A drone's arm plugs into its frame, and this nut holds it there. Take the joint face as zero, outward as plus.

The frame side has a male M46 × 1.5 thread from -13 to 0 mm. The arm side has a flange, 44 mm across, from 0 to +6 mm, and behind it a plain round body of 41 mm. The nut rides on that body and pulls on the flange's outer side. A 3 mm dowel across the joint face keeps the arm from turning in the frame.

In flight the joint bends with up to 65 N m. To keep the faces shut about the flange's edge, the nut must pull with 3 kN. It has to stay tight beside running rotors, yet come undone in the field, often, in dusty conditions. 120 a year.

A sleeve with an inward collar does this, turned from 6061 in one piece. Outside it is a 50 mm cylinder, 29 mm long, that a hand or a strap wrench can grip. The pull needs about 0.2 × 3,000 × 0.046 = 28 N m, so the wrench matters.

The thread runs 17 mm deep and covers all 13 mm of its partner. A relief follows, up to the shoulder at 22 mm.

The collar is bored 41.3 mm, which clears the body by 0.15 mm a side and bears on the flange over 181 mm². That gives 3,000 / 181 = 17 MPa. Around the thread the wall is 2 mm, or 302 mm² in tension, and sees 10 MPa.

Against vibration, one M3 set screw goes radially through the 7 mm collar and presses on the arm's body. One small key releases it.

The part in OpenSCAD (millimetres):

```openscad
// Union nut. Its threaded end is z = 0, 16 mm inboard of the joint face; z runs outward.

$fn = 96;

BREAK = 0.5;  // lead-in chamfers
JOINT_M = 46;
SPIGOT_D = 41;
NUT_OUT = [[50, 29]];  // turned steps: [diameter, length]
NUT_IN = [[JOINT_M, 22], [SPIGOT_D + 0.3, 7]];
NUT_LOCK_Z = NUT_IN[0][1] + NUT_IN[1][1] / 2;
NUT_LOCK_D = 3;

// Length of the first n steps.
function length_of(steps, n) =
    n == 0 ? 0 : steps[n - 1][1] + length_of(steps, n - 1);

// Points [radius, z] along turned steps, with a lead-in at both ends.
function stepped(steps, inside = false) =
    let (
        lead = inside ? 0.3 : -BREAK,
        n = len(steps),
        first = steps[0][0] / 2,
        last = steps[n - 1][0] / 2,
        end = length_of(steps, n)
    )
    [
        [first + lead, 0],
        [first, abs(lead)],
        for (i = [1 : 1 : n - 1], d = [steps[i - 1][0], steps[i][0]])
            [d / 2, length_of(steps, i)],
        [last, end - abs(lead)],
        [last + lead, end]
    ];

function reversed(points) = [for (i = [len(points) - 1 : -1 : 0]) points[i]];

module half_section(outside, inside) {
    polygon(concat(stepped(outside), reversed(stepped(inside, true))));
}

difference() {
    rotate_extrude() half_section(NUT_OUT, NUT_IN);

    // locking hole, through the +x wall only
    translate([0, 0, NUT_LOCK_Z])
        rotate([0, 90, 0])
            cylinder(d = NUT_LOCK_D, h = JOINT_M);
}
```
